- Fixed anchor for a dog's tether, under a horizontal bar above a grooming table.
- The bar is a polished stainless tube, 25 x 25 mm with 1.5 mm walls. Two anchors sit on its underside, 232 mm either side of its middle.
- A snap hook of 3.2 mm wire clips on and off many times a day and must swing freely. It needs an opening at least 8 mm wide.
- A dog that slips pulls down with 300 N.
- Dogs and hands come close, so no sharp ends; wet air.
- 3,000 a year.

A U of 5 mm stainless wire gives the hook a smooth round seat and has no ends near the dog. The bow is bent to a 7.5 mm centre-line radius. That leaves a 10 mm opening and an inside radius of one wire diameter, which the wire takes without cracking.

The 35 mm legs do the holding. They pass through both walls of the bar and end flush with its top, where they are welded. The weld pulls on 1.5 mm of sheet there, as it would on the lower wall; what the long legs gain is that both walls steady them when the tether swings. The bow's curve starts 10 mm below the bar, which leaves 15 mm of clear depth for the hook.

Tension is slight: 300 N on two legs of 19.6 mm² each is under 8 MPa. Bending governs. In the bow, 300 N at the middle of a 15 mm span gives at most 1,125 N·mm, which is 92 MPa on 5 mm wire, or about 120 MPa with the effect of its tight curve. The bar's top wall, taken as a strip 37 mm long over the 22 mm hollow, also bends at about 120 MPa. Both stay well under the 210 MPa or so at which 304 yields. Stainless 304 matches the bar, and the weld is polished with it.

CAD program (CadQuery, mm):

```python
"""Eye. The origin is the centre of the bow, 10 mm below the bar's underside, with z up; POST is the bar's height."""

import cadquery as cq

POST = 25
EYE_WIRE = 5
EYE_R = 7.5
EYE_DROP = 10
EYE_LEG = EYE_DROP + POST

path = (
    cq.Workplane("XZ")
    .moveTo(-EYE_R, EYE_LEG)
    .lineTo(-EYE_R, 0)
    .threePointArc((0, -EYE_R), (EYE_R, 0))
    .lineTo(EYE_R, EYE_LEG)
)

result = (
    cq.Workplane("XY", origin=(-EYE_R, 0, EYE_LEG))
    .circle(EYE_WIRE / 2)
    .sweep(path)
)
```
